The body of a vacuum gauge carries it on the port and leads air or nitrogen at -50 to 150 °C to the measuring tube; 30,000 a year. With heights from its lower end and depths from the stem's axis, it meets an M20×1.5 port to EN 837-1 with a flat gasket, tightened to 40 N·m by a 17 mm spanner below 35 mm; a 3.85 mm inlet restrictor; a hard-drawn 20 × 4 mm tube from the left at 49 mm, its width centred 8 mm behind; the movement's plate 8 mm in front, with 1.95 mm pegs at 48 and 66 and M3 screws at 54 and 61.5 mm; and the case floor 21.4 mm behind, with M4 screws at 55 and 85 mm. The case's 21.6 mm slot, at 36 to 38 mm, must admit no 1 mm wire up to the bezel, 11 mm in front.

Tightening sets the strength. The 17 mm spanner square sees about 40,000 / (0.2 × 17³) = 41 MPa of shear, which forged brass should take. The flats end at 34.5 mm, below the case, so the torque passes through neither case nor tube.

Cut from bar, the part needs a block of about 60 cm³, and over half becomes chips. At 30,000 a year I hot-forge it in CW617N with 4° of draft, and machine only the working faces.

The tube's pocket is 2.5 mm deep with a 0.1 mm gap all round for soft solder, since brazing would soften the drawn tube. A 2.5 mm cross bore joins it to the 3.3 mm inlet bore. 

A spine 7.4 mm thick rises to the upper case screw and gives it nearly 7 mm of thread. A 21 mm square, 3.5 mm high, fills the rear of the slot with 0.3 mm a side.

CAD program (FreeCAD, mm):

```python
"""Socket, seen from the dial: x right, y up, z forward.

The origin is at the dial's centre, on the back of the case; the stem's lower end is at y = -85 and its axis at z = 22.
"""

import math

import FreeCAD as App
import Part
from FreeCAD import Vector

CASE_T = 0.6
PITCH = {2: 0.4, 3: 0.5, 4: 0.7, 20: 1.5}
CENTRE_H, STEM_D, STEM_CHAMFER, NECK_D, SPIGOT_D, EDGE_BREAK = 85, 20, 1.2, 18, 6, 0.4
SPIGOT_H, THREAD_TOP, NECK_TOP = 3, 18.5, 21.5
FLATS, FLATS_FROM, FLATS_H = 17, 23.5, 11
STEM_Z, BORE, CROSS_BORE, SQUARE, SQUARE_FROM, SQUARE_H, COLLAR_TO = 22, 3.3, 2.5, 21, 35.5, 3.5, 42.5
BLOCK_W, BLOCK_TOP, BLOCK_BOTTOM, SPINE_TOP, SPINE_Z, SPINE_BLEND = 10, -16.5, -44, 5, 8, 10
SEAT_Z = 30
SEAT_END = -41.5
PEG_YS = (-19, -37)
PEG_HOLE = 2
PEG_HOLE_DEPTH = 2
FORGE_DRAFT, FORGE_R, FORGE_STOCK = 4, 1.5, 1
CASE_SCREW = 4
PLATE_SCREW = 3
SCREW_YS = {CASE_SCREW: (0, -30), PLATE_SCREW: (-23.5, -31)}
TAPPED = {CASE_SCREW: (9, 11), PLATE_SCREW: (5.5, 7)}  # depth of thread and of drilled hole
POCKET_DEPTH, SOLDER_GAP, OVERRUN = 2.5, 0.1, 1.5
RESTRICTOR_D = 3.8
RESTRICTOR_SEAT = 6
TUBE_R = 36
TUBE_W = 20
TUBE_H = 4
TUBE_Z = STEM_Z - (TUBE_W - TUBE_H) / 2
STEM = Vector(0, -CENTRE_H, STEM_Z)
STEM_AXIS = Vector(0, 1, 0)
STEM_NOSE = [(SPIGOT_D / 2 - EDGE_BREAK, 0), (SPIGOT_D / 2, EDGE_BREAK), (SPIGOT_D / 2, SPIGOT_H),
             (STEM_D / 2 - STEM_CHAMFER, SPIGOT_H), (STEM_D / 2, SPIGOT_H + STEM_CHAMFER)]
STEM_NECK = [(STEM_D / 2, THREAD_TOP - (STEM_D - NECK_D) / 2), (NECK_D / 2, THREAD_TOP),
             (NECK_D / 2, NECK_TOP), (STEM_D / 2, NECK_TOP)]
BORE_DEPTH, CROSS_DEPTH = CENTRE_H - TUBE_R + OVERRUN, BLOCK_W / 2


def rounded(points, radii):
    """A closed wire through points, with each corner rounded to its radius."""
    corners = []
    for i, (p, r) in enumerate(zip(points, radii)):
        a = (points[i - 1] - p).normalize()
        b = (points[(i + 1) % len(points)] - p).normalize()
        half = a.getAngle(b) / 2
        middle = p + (a + b).normalize() * (r / math.sin(half) - r)
        reach = r / math.tan(half)
        corners.append((p + a * reach, middle, p + b * reach))
    edges = []
    for i, (start, middle, end) in enumerate(corners):
        if radii[i] > 0:
            edges.append(Part.Arc(start, middle, end).toShape())
        edges.append(Part.LineSegment(end, corners[(i + 1) % len(corners)][0]).toShape())
    return Part.Wire(edges)


def drilled(mouth, direction, d, depth):
    """A blind hole from mouth along direction, with the point of a 118 degree drill."""
    hole = Part.makeCylinder(d / 2, depth, mouth, direction)
    return hole.fuse(Part.makeCone(d / 2, 0, 0.3 * d, mouth + direction * depth, direction))


def around_square(size, start, height, angle=0):
    """The space around a square length of the stem."""
    base = STEM + STEM_AXIS * start
    square = Part.makeBox(size, height, size, base - Vector(size / 2, 0, size / 2))
    return Part.makeCylinder(STEM_D, height, base, STEM_AXIS).cut(square.rotated(STEM, STEM_AXIS, angle))


def forged_pad(outline, width):
    """A drafted, rounded block that the dies part at x = 0, from its outline in y and z."""
    draft = math.tan(math.radians(FORGE_DRAFT))
    pad = Part.makeLoft([outline(x, abs(x) * draft) for x in (-width / 2, 0, width / 2)], True, True)
    return pad.makeFillet(FORGE_R, [e for e in pad.Edges if abs(e.CenterOfMass.x) > width / 2 - 0.01])


def socket_forging():
    """Block with a spine for the case, collar and round stem, with stock on the faces that are machined."""
    stem_r, side = STEM_D / 2 + FORGE_STOCK, SQUARE + 2 * FORGE_STOCK
    back, front, corner = CASE_T - 1.5 * FORGE_STOCK, SEAT_Z + FORGE_STOCK, FORGE_R + FORGE_STOCK

    def block(x, inset):
        r = corner - inset
        return rounded([Vector(x, BLOCK_BOTTOM + inset, back + inset), Vector(x, SPINE_TOP - inset, back + inset),
                        Vector(x, SPINE_TOP - inset, SPINE_Z - inset), Vector(x, BLOCK_TOP - inset, SPINE_Z - inset),
                        Vector(x, BLOCK_TOP - inset, front - inset), Vector(x, BLOCK_BOTTOM + inset, front - inset)],
                       [r, r, r, SPINE_BLEND + inset, r, r])

    def collar(x, inset):
        y0, y1 = SQUARE_FROM - corner - CENTRE_H + inset, COLLAR_TO - CENTRE_H - inset
        z0, z1 = STEM_Z - side / 2 + inset, STEM_Z + side / 2 - inset
        return rounded([Vector(x, y0, z0), Vector(x, y1, z0), Vector(x, y1, z1), Vector(x, y0, z1)],
                       [corner - inset] * 4)

    stem = rounded([STEM + Vector(0, -2 * FORGE_STOCK, 0), STEM + Vector(stem_r, -FORGE_STOCK, 0),
                    STEM + Vector(stem_r, SQUARE_FROM, 0), STEM + Vector(0, SQUARE_FROM, 0)], [0, FORGE_R, 0, 0])
    stem = Part.Face(stem).revolve(STEM, STEM_AXIS, 360)
    return forged_pad(block, BLOCK_W).fuse(forged_pad(collar, side)).fuse(stem).removeSplitter()


side = Vector(-BLOCK_W / 2, -TUBE_R, TUBE_Z)
socket = socket_forging()

# end and outside of the stem
turned = [(0, 0), *STEM_NOSE, *STEM_NECK, (STEM_D / 2, SQUARE_FROM), (STEM_D, SQUARE_FROM),
          (STEM_D, -3 * FORGE_STOCK), (0, -3 * FORGE_STOCK), (0, 0)]
turned = Part.Face(Part.makePolygon([STEM + Vector(r, h, 0) for r, h in turned]))
socket = socket.cut(turned.revolve(STEM, STEM_AXIS, 360))

# spanner square, a corner forward
socket = socket.cut(around_square(FLATS, FLATS_FROM, FLATS_H, 45))
# square that shuts the opening of the case
socket = socket.cut(around_square(SQUARE, SQUARE_FROM, SQUARE_H))

# seats for case and movement
socket = socket.cut(Part.makeBox(STEM_D, CENTRE_H, 2 * FORGE_STOCK,
                                 Vector(-STEM_D / 2, SPINE_TOP + FORGE_STOCK - CENTRE_H, CASE_T - 2 * FORGE_STOCK)))
socket = socket.cut(Part.makeBox(STEM_D, TUBE_R, 2 * FORGE_STOCK, Vector(-STEM_D / 2, SEAT_END, SEAT_Z)))

# pocket for the tube, and the passage to it
r, reach = TUBE_H / 2 + SOLDER_GAP, (TUBE_W - TUBE_H) / 2
slot = Part.Wire([
    Part.Arc(side + Vector(0, r, reach), side + Vector(0, 0, reach + r), side + Vector(0, -r, reach)).toShape(),
    Part.LineSegment(side + Vector(0, -r, reach), side + Vector(0, -r, -reach)).toShape(),
    Part.Arc(side + Vector(0, -r, -reach), side + Vector(0, 0, -reach - r), side + Vector(0, r, -reach)).toShape(),
    Part.LineSegment(side + Vector(0, r, -reach), side + Vector(0, r, reach)).toShape(),
])
socket = socket.cut(Part.Face(slot).extrude(Vector(POCKET_DEPTH, 0, 0)))
socket = socket.cut(drilled(STEM, STEM_AXIS, BORE, BORE_DEPTH))
socket = socket.cut(drilled(side + Vector(0, 0, STEM_Z - TUBE_Z), Vector(1, 0, 0), CROSS_BORE, CROSS_DEPTH))

# reamed seat for the restrictor
socket = socket.cut(Part.makeCylinder(RESTRICTOR_D / 2, RESTRICTOR_SEAT, STEM, STEM_AXIS))

for y in PEG_YS:  # reamed holes that locate the movement
    socket = socket.cut(drilled(Vector(0, y, SEAT_Z), Vector(0, 0, -1), PEG_HOLE, PEG_HOLE_DEPTH))

for d, z, facing in ((CASE_SCREW, CASE_T, Vector(0, 0, 1)), (PLATE_SCREW, SEAT_Z, Vector(0, 0, -1))):
    thread_depth, depth = TAPPED[d]
    for mouth in [Vector(0, y, z) for y in SCREW_YS[d]]:
        socket = socket.cut(drilled(mouth, facing, d - PITCH[d], depth))
        socket = socket.cut(Part.makeCylinder(d / 2, thread_depth, mouth, facing))

result = socket.removeSplitter()
Part.show(result)
```
